A plastic fan wheel is clamped on a motor shaft by a nut. This part sits in the wheel's hub and takes the clamping.

- Shaft: 5 mm across up to a shoulder, then a seat of 2.98 mm diameter and 4.8 mm length, then an M2.5 thread.
- Nut: M2.5, 5 mm across flats. Its face is 6 mm from the shoulder.
- Hub: glass-filled nylon, 8 mm outside and 6 mm long, moulded round this part.
- Speed 24,000 rpm; torque up to 0.04 N m.
- The wheel must run true and must not creep loose in damp, warm air.
- Quantity: 60,000 a year.

Nylon creeps under a nut, so the clamping force has to run through metal from shoulder to nut. The bush is therefore exactly as long as that gap, 6 mm.

Its bore is reamed to 3 mm for a close sliding fit on the 2.98 mm seat, which centres the wheel. A 0.3 mm chamfer at the motor's end leads it onto the shaft and clears the corner at the shoulder.

The outside is 5 mm, the same as the shaft's shoulder, so the whole end face is backed and 1.5 mm of nylon remains round it. At 0.04 N m the grip there must carry 0.04 / 0.0025 = 16 N. On a smooth bush only the nylon's shrinkage would carry it, and that slackens in damp, warm air. The outside therefore has a straight knurl of 30 ridges, 5 mm across their crests, 0.25 mm deep and 0.5 mm apart at half their depth. Their sides, 30 x 0.25 x 4.5 = 34 mm2 in all, bear on the nylon with only 0.5 N/mm2. A groove 1.5 mm wide and 0.4 mm deep fills with nylon and stops the bush sliding out.

Free-cutting brass lets bore, groove and knurl be made in one chucking.

The part in FreeCAD (millimetres):

```python
"""Impeller bush. Knurled and grooved, so that the nylon grips it.

The nut's end is z = 0, and the end at the shaft's shoulder is z = 6.
"""

import math

import FreeCAD as App
import Part
from FreeCAD import Vector


def polar(radius, degrees):
    return radius * math.cos(math.radians(degrees)), radius * math.sin(math.radians(degrees))


BORE_MOUTH = 0.3
BUSH_D, BUSH_L, BUSH_BORE, BUSH_GROOVE = 5, 6, 3, (2.2, 1.5, 0.4)  # groove: start, width and depth
BUSH_KNURL = (30, 0.25)  # straight ridges and their depth; BUSH_D is across their crests


def bush_body():
    r, (start, width, depth), (ridges, rise) = BUSH_D / 2, BUSH_GROOVE, BUSH_KNURL
    points = [Vector(*polar(r - rise * (k % 2), 180 * k / ridges), 0) for k in range(2 * ridges)]
    body = Part.Face(Part.makePolygon(points + points[:1])).extrude(Vector(0, 0, BUSH_L))
    groove = Part.makeCylinder(r + 1, width, Vector(0, 0, start)).cut(
        Part.makeCylinder(r - depth, width, Vector(0, 0, start)))
    return body.cut(groove)


bore = Part.makeCylinder(BUSH_BORE / 2, BUSH_L)
mouth = Part.makeCone(BUSH_BORE / 2, BUSH_BORE / 2 + BORE_MOUTH, BORE_MOUTH, Vector(0, 0, BUSH_L - BORE_MOUTH))
bush = bush_body().cut(bore).cut(mouth)

result = bush
Part.show(result)
```
